Beside each mast upright of a driverless truck there is an open gap that would catch hands and straps, and it needs a cover, 600 a year for both sides. Taking the upright's back and its front face as datum, the body's side wall lies with its outer face 50 out and ends 4 ahead, the upright is 136 deep, and a mounting lug fills the gap out to 35 and back to 41 behind the front face, between 733 and 809 above the floor. The upright has M5 threads in its back, 101 behind the front face at heights of 228 and 904; below, the body's ledge ends at 162, and above, another cover begins at 966.

The cover should carry on the line of the body's side and then return to the upright. I fold it from 2 mm S235 sheet with two right-angle bends. An 83 mm wall lies flush with the body, a 48 mm step goes in behind the lug, and a 32 mm flange lies on the upright's back. The step is 38 mm clear of the lug, so the cover comes off without touching the mast's mounting.

Two M5 screws hold it through 5.5 mm holes in the flange.

It runs from 168 to 964, 6 above the ledge and 2 below the next cover. Both holes are 60 mm from their ends, so the piece can be turned over and fits the left side too. That makes one cutting program and one spare part for both sides.

CAD program (FreeCAD, mm):

```python
"""Lower duct: the cover, drawn for the right side.

x = 0 is the truck's middle and z = 0 the floor. The upright's back lies at x = 315, its front face at y = -171; y grows toward the rear.
"""

import math

import FreeCAD as App
import Part
from FreeCAD import Vector

CLEAR = {3: 3.4, 4: 4.5, 5: 5.5, 6: 6.6, 8: 9, 10: 11, 12: 13.5, 16: 17.5}  # ISO 273 medium
HALF_WIDTH = 365
RAIL_Y = -103
RAIL_DEPTH = 136
RAIL_FRONT = RAIL_Y - RAIL_DEPTH / 2
OUTER_X = 315
DUCT_T, DUCT_FRONT, DUCT_REAR, DUCT_TAIL = 2, RAIL_FRONT - 2, -90, -58
DUCT_Z = (168, 1826)
DUCT_SEAM = 965
DUCT_SCREW_Y = -70
DUCT_SCREW_Z = ((DUCT_Z[0] + 60, DUCT_SEAM - 61), (1100, 1700))


def outline(points, z):
    """A polygon; a third number rounds that corner."""
    corners = [Vector(p[0], p[1], z) for p in points]
    bends = []
    for i, corner in enumerate(corners):
        radius = points[i][2] if len(points[i]) == 3 else 0
        if not radius:
            bends.append([corner])
            continue
        back = (corners[i - 1] - corner).normalize()
        ahead = (corners[(i + 1) % len(corners)] - corner).normalize()
        half = back.getAngle(ahead) / 2
        start = corner + back * (radius / math.tan(half))
        middle = corner + (back + ahead).normalize() * (radius / math.sin(half) - radius)
        end = corner + ahead * (radius / math.tan(half))
        bends.append([start, middle, end])
    edges = []
    for bend, following in zip(bends, bends[1:] + bends[:1]):
        if len(bend) == 3:
            edges.append(Part.Arc(*bend).toShape())
        edges.append(Part.LineSegment(bend[-1], following[0]).toShape())
    return Part.Face(Part.Wire(edges))


BEND = 2  # inside the bends
section = outline(
    [
        (HALF_WIDTH, DUCT_FRONT),
        (HALF_WIDTH, DUCT_REAR, BEND + DUCT_T),
        (OUTER_X + DUCT_T, DUCT_REAR, BEND),
        (OUTER_X + DUCT_T, DUCT_TAIL),
        (OUTER_X, DUCT_TAIL),
        (OUTER_X, DUCT_REAR - DUCT_T, BEND + DUCT_T),
        (HALF_WIDTH - DUCT_T, DUCT_REAR - DUCT_T, BEND),
        (HALF_WIDTH - DUCT_T, DUCT_FRONT),
    ],
    DUCT_Z[0],
)
piece = section.extrude(Vector(0, 0, DUCT_SEAM - 1 - DUCT_Z[0]))

for z in DUCT_SCREW_Z[0]:
    # 1 mm longer than the sheet at either side
    hole = Part.makeCylinder(CLEAR[5] / 2, DUCT_T + 2, Vector(OUTER_X - 1, DUCT_SCREW_Y, z), Vector(1, 0, 0))
    piece = piece.cut(hole)

result = piece
Part.show(result)
```
